A rack power strip needs a body that holds a row of plug-in modules and hangs from its two ends. Sizes are in mm from the front face and the mid-height line.

- Row of modules: 413.6 long, and 1.4 short of the body at each end.
- Module faces: 38.5 high, flush with the front. Behind them are tongues 41 high, from 2 to 3.8 deep. A key on each tongue reaches 5.6 deep, with its inner face 19.3 from mid-height. Behind the tongues the modules are up to 34.8 high to 9 deep, and the outlets 33.8 high to 20 deep.
- A sideways plug must not spread the body.
- End caps: held by 2.9 thread-forming screws, 22.2 deep and 19 above and below mid-height, reaching 9.5 in.
- Earth stud: 4 diameter, pressed into the back wall 11.4 from the left end, with bare metal contact.
- Wiring reaches 42.2 deep.
- Room: 44.45 high, 50 deep.
- Load: 100 N backwards at mid-length, on a span of 465.
- Indoor use; 30,000 a year.

The section is the same from end to end and needs grooves and screw holes along its whole length, so I extrude it in aluminium 6063-T6. It is anodised, then sawn to 413.6 + 2 x 1.4 = 416.4.

The walls are 1.5. The front lips are 1.85 thick and leave a 39 mouth round the 38.5 faces. A rail starts 3.95 deep, which gives the 1.8 tongues 0.3 of play. The slot runs on to 5.75 through the outer part of the rail, so the key hooks there and ties the walls together.

Two open ports with a 2.3 bore take the cap screws, and being open they need no hollow die. The stud's hole is drilled after anodising, which leaves it bare.

At mid-span 100 N gives 11,600 N·mm. The side walls alone, at 1.1 under the flutes, have 723 mm³, so the stress is 16 MPa. The 44.4 height leaves only 0.05 in the room given, which is less than the profile's tolerance. At a plain ±0.3 a body can come out 44.7 high, 0.25 too much for its room. So I set the height at 44.4 +0/-0.6, taken off the outside, and the program draws the greatest height. The least, 43.8, leaves 0.8 under the flutes, and the stress is 22 MPa.

CAD program (FreeCAD, mm):

```python
"""Housing: X runs back from the front face, Y up from mid-height, and Z to the right from mid-length."""

from math import cos, radians, sin

import FreeCAD as App
import Part
from FreeCAD import Vector

WIDE_W, INLET_W, FUSE_W, BLANK_W, OUTLET_W, SHIM_W, SPACER_W = 20, 41, 20, 10, 33.9, 2.5, 5
OUTLETS = 9
ROW = [WIDE_W, INLET_W, FUSE_W, BLANK_W, *[OUTLET_W] * OUTLETS, BLANK_W, SHIM_W, SPACER_W]
WIDE_X = WIDE_W / 2 - sum(ROW) / 2
CAP_NOSE, END_SEAM = 1, 0.4
LENGTH, HEIGHT, DEPTH = sum(ROW) + 2 * (CAP_NOSE + END_SEAM), 44.4, 44.4     # height +0/-0.6, off the outside
MOUTH = 39                                    # between the front lips
FLUTES, FLUTE_W, FLUTE_D = (8.5, 11.3, 34.6, 37.4, 40.2), 1.5, 0.4     # the same on the underside
SKIN, LIP_T = 1.5, 1.85
RAIL_AT, RAIL = 3.95, (3.25, 2.9)             # the modules bear on a rail behind each lip
SLOT_SPAN, SLOT = 42, (3.9, 1.95)             # takes a tongue with its key and the mark of its gate
PORT_D, PORT_BOSS, PORT_GAPE = 2.3, 5, 70     # open screw ports
CAP_SCREWS = [(DEPTH / 2, side * (HEIGHT / 2 - 3.2)) for side in (1, -1)]
STUD_D = 4
STUD_X = WIDE_X


def long_edges(shape):
    """Edges that run the full length."""
    return [e for e in shape.Edges if abs(e.Length - LENGTH) < 1e-3]


def bars(x, width, height, ys=(0,)):
    """Full-length bars from x on, centred on each y."""
    return [
        Part.makeBox(width, height, LENGTH, Vector(x, y - height / 2, -LENGTH / 2))
        for y in ys
    ]


def flutes():
    cutters = []
    for x in FLUTES:
        for bar in bars(x - FLUTE_W / 2, FLUTE_W, 2 * FLUTE_D, ys=(HEIGHT / 2, -HEIGHT / 2)):
            cutters.append(bar.makeFillet(0.3, long_edges(bar)))
    return cutters


def screw_port():
    """Port about the origin, rooted towards +y and open towards -y."""
    boss, bore, gape = PORT_BOSS / 2, PORT_D / 2, PORT_GAPE / 2

    def point(x, y):
        return Vector(x, y, -LENGTH / 2)

    def at(radius, angle):
        return point(radius * sin(radians(angle)), -radius * cos(radians(angle)))

    outline = [
        Part.LineSegment(point(-boss, boss), point(-boss, 0)),
        Part.Arc(point(-boss, 0), at(boss, -(90 + gape) / 2), at(boss, -gape)),
        Part.LineSegment(at(boss, -gape), at(bore, -gape)),
        Part.Arc(at(bore, -gape), point(0, bore), at(bore, gape)),
        Part.LineSegment(at(bore, gape), at(boss, gape)),
        Part.Arc(at(boss, gape), at(boss, (90 + gape) / 2), point(boss, 0)),
        Part.LineSegment(point(boss, 0), point(boss, boss)),
        Part.LineSegment(point(boss, boss), point(-boss, boss)),
    ]
    wire = Part.Wire([curve.toShape() for curve in outline])
    return Part.Face(wire).extrude(Vector(0, 0, LENGTH))


inside = HEIGHT - 2 * SKIN
rail_y = (inside - RAIL[1]) / 2
slot_y = (SLOT_SPAN - SLOT[1]) / 2
top_screw, bottom_screw = CAP_SCREWS

housing = bars(0, DEPTH, HEIGHT)[0]
housing = housing.cut(bars(LIP_T, DEPTH - SKIN - LIP_T, inside))
housing = housing.cut(bars(-LIP_T, 2 * LIP_T, MOUTH))
housing = housing.fuse(bars(RAIL_AT, *RAIL, ys=(-rail_y, rail_y)))
housing = housing.cut(bars(LIP_T, *SLOT, ys=(-slot_y, slot_y)))
housing = housing.fuse([
    screw_port().translated(Vector(*top_screw, 0)),
    screw_port().rotated(Vector(0, 0, 0), Vector(0, 0, 1), 180).translated(Vector(*bottom_screw, 0)),
])
housing = housing.removeSplitter()

# every corner of the section, but not where the bosses run smoothly into their flanks
corners = [
    e for e in long_edges(housing)
    if abs(abs(e.CenterOfMass.y) - top_screw[1]) > 1e-3
]
housing = housing.makeFillet(0.4, corners)

stud_hole = Part.makeCylinder(STUD_D / 2, SKIN, Vector(DEPTH - SKIN, 0, STUD_X), Vector(1, 0, 0))
housing = housing.cut(flutes()).cut(stud_hole)

result = housing
Part.show(result)
```
